This is the middle of a sealed servo motor's frame. It holds the stator, joins two end castings and sheds up to 200 W, partly to the air.
- Datum: front end face, on the axis. Castings meet it at 0 and 136 mm.
- Each casting has a 101.95 mm spigot, 7 mm long, with an O-ring.
- Stator: steel, 100.2 mm diameter, from 29 to 104 mm, put in from the rear. It must hold 24 N m at 100 °C without a pin. The oven reaches 200 °C.
- A 98 mm insulating sleeve lies ahead of the stator.
- M5 screws at 45° to the sides: four in front on a 127 mm circle, entering 12 mm; four behind on a 114 mm circle, entering 10 mm.
- Nameplate rivets on one side: 72 mm along by 51 mm across, centred at 47 mm, 4.8 mm long.
- Room: 130 mm square. IP65. 1,500 a year.

Heat and a constant section both point to an extrusion in 6063-T6, sawn, bored and tapped. The section is a round shell with six fins a side and a 13 mm lug at each corner for the screws, all within 115 mm square.

The stator seat is 100 mm, so the stack is up to 0.2 mm tight. At 180 °C the bore grows 0.37 mm and the stack drops in freely. It enters through the 102 mm rear register, is led in by a 2 mm cone and stops on a shoulder 1 mm high, where the bore narrows to 98 mm for the sleeve.

Both registers are 8 mm deep, 1 mm more than the spigots, so the end faces meet first. Their mouths are chamfered for the O-rings. Threads are 14 mm deep in blind holes. The middle fin of each three is 5 mm wide and sits 25.5 mm off centre, which puts the 2.2 mm rivet holes in its middle.

The part in FreeCAD (millimetres):

```python
"""Housing."""

import FreeCAD as App
import Part
from FreeCAD import Vector
from math import cos, radians, sin, tan

FRAME, CORNER_D = 115, 137
HOUSING_AT = 51
REAR_AT = 187
HOUSING_L = REAR_AT - HOUSING_AT
REGISTER_D = 102
REGISTER_L = 8
LEAD_IN = 0.5
PITCH = {3: 0.5, 4: 0.7, 5: 0.8, 6: 1}
CORNER_PCD = 127
SHELL_D, FINS, FIN_R = 115.5, ((15.5, 3), (25.5, 5), (35.5, 3)), 0.7  # a fin: from the middle of its side, width
LUG_W, LUG_ROOT_R = 13, 1.2
SHOULDER_BORE = 98
LUG_THREAD, LUG_DRILL = 14, 18
PLATE_AT = 98
RIVET_SPAN = 72
RIVET_HOLE = 2.2
RIVET_DEPTH = 6
RIVETS = [(along, up) for along in (-RIVET_SPAN / 2, RIVET_SPAN / 2) for up in (-FINS[1][0], FINS[1][0])]
REAR_PCD = 114
STACK_AT = 80
STATOR_D = 100


def polar(r, angle):
    return r * cos(radians(angle)), r * sin(radians(angle))


def slope(angle):
    return tan(radians(angle))


def corners(pcd):
    return [polar(pcd / 2, 45 + 90 * k) for k in range(4)]


def turned(points):
    """A solid turned about z from the (diameter, z) points of half its section."""
    half = [Vector(d / 2, 0, z) for d, z in points]
    face = Part.Face(Part.makePolygon(half + half[:1]))
    return face.revolve(Vector(0, 0, 0), Vector(0, 0, 1), 360)


def tapped(d, thread, drill):
    """The room of a blind tapped hole that runs along +z from its mouth."""
    core = d - PITCH[d]
    return turned([(0, 0), (d, 0), (d, thread), (core, thread), (core, drill), (0, drill + core / 2 * slope(20))])


def block(length, width):
    """A block as long as the housing, centred on z."""
    return Part.makeBox(length, width, HOUSING_L, Vector(-length / 2, -width / 2, 0))


def upright(shape):
    """The edges that run the length of the housing."""
    return [e for e in shape.Edges if abs(e.CenterOfMass.z - HOUSING_L / 2) < 0.01]


def housing_extrusion():
    """The extruded section: a round shell, six fins a side and a lug at each corner."""
    shell = Part.makeCylinder(SHELL_D / 2, HOUSING_L).common(block(FRAME, FRAME))
    parts = []
    for offset, width in FINS:
        fin = block(FRAME, width)
        fin = fin.makeFillet(FIN_R, upright(fin))
        for side in (offset, -offset):
            along_x = fin.translated(Vector(0, side, 0))
            parts += [along_x, along_x.rotated(Vector(0, 0, 0), Vector(0, 0, 1), 90)]
    for angle in (45, 135):
        lug = block(2 * CORNER_D, LUG_W).rotated(Vector(0, 0, 0), Vector(0, 0, 1), angle)
        parts.append(lug.common(Part.makeCylinder(CORNER_D / 2, HOUSING_L)))
    body = shell.multiFuse(parts).removeSplitter()

    flank = FINS[2][0] + FINS[2][1] / 2
    root = flank + LUG_W / 2 / sin(radians(45))
    roots = []
    for e in upright(body):
        x, y = abs(e.CenterOfMass.x), abs(e.CenterOfMass.y)
        if abs(max(x, y) - root) < 0.01 and abs(min(x, y) - flank) < 0.01:
            roots.append(e)
    return body.makeFillet(LUG_ROOT_R, roots)


def housing_bore():
    """A register at each end, and between them the stator's seat with its shoulder."""
    shoulder, mouth = STACK_AT - HOUSING_AT, REGISTER_D + 2 * LEAD_IN
    return [(mouth, 0), (REGISTER_D, 2 * LEAD_IN), (REGISTER_D, REGISTER_L), (SHOULDER_BORE, REGISTER_L), (SHOULDER_BORE, shoulder), (STATOR_D, shoulder),
            (STATOR_D, HOUSING_L - REGISTER_L - 2), (REGISTER_D, HOUSING_L - REGISTER_L), (REGISTER_D, HOUSING_L - 2 * LEAD_IN), (mouth, HOUSING_L)]


lug_hole = tapped(5, LUG_THREAD, LUG_DRILL)
rear_hole = lug_hole.rotated(Vector(0, 0, 0), Vector(1, 0, 0), 180)

housing = housing_extrusion()
housing = housing.cut(turned([(0, 0), *housing_bore(), (0, HOUSING_L)]))
holes = [lug_hole.translated(Vector(x, y, 0)) for x, y in corners(CORNER_PCD)]
holes += [rear_hole.translated(Vector(x, y, HOUSING_L)) for x, y in corners(REAR_PCD)]
holes += [Part.makeCylinder(RIVET_HOLE / 2, RIVET_DEPTH, Vector(FRAME / 2, up, PLATE_AT - HOUSING_AT + along), Vector(-1, 0, 0))
          for along, up in RIVETS]
for hole in holes:
    housing = housing.cut(hole)

result = housing.removeSplitter()
Part.show(result)
```
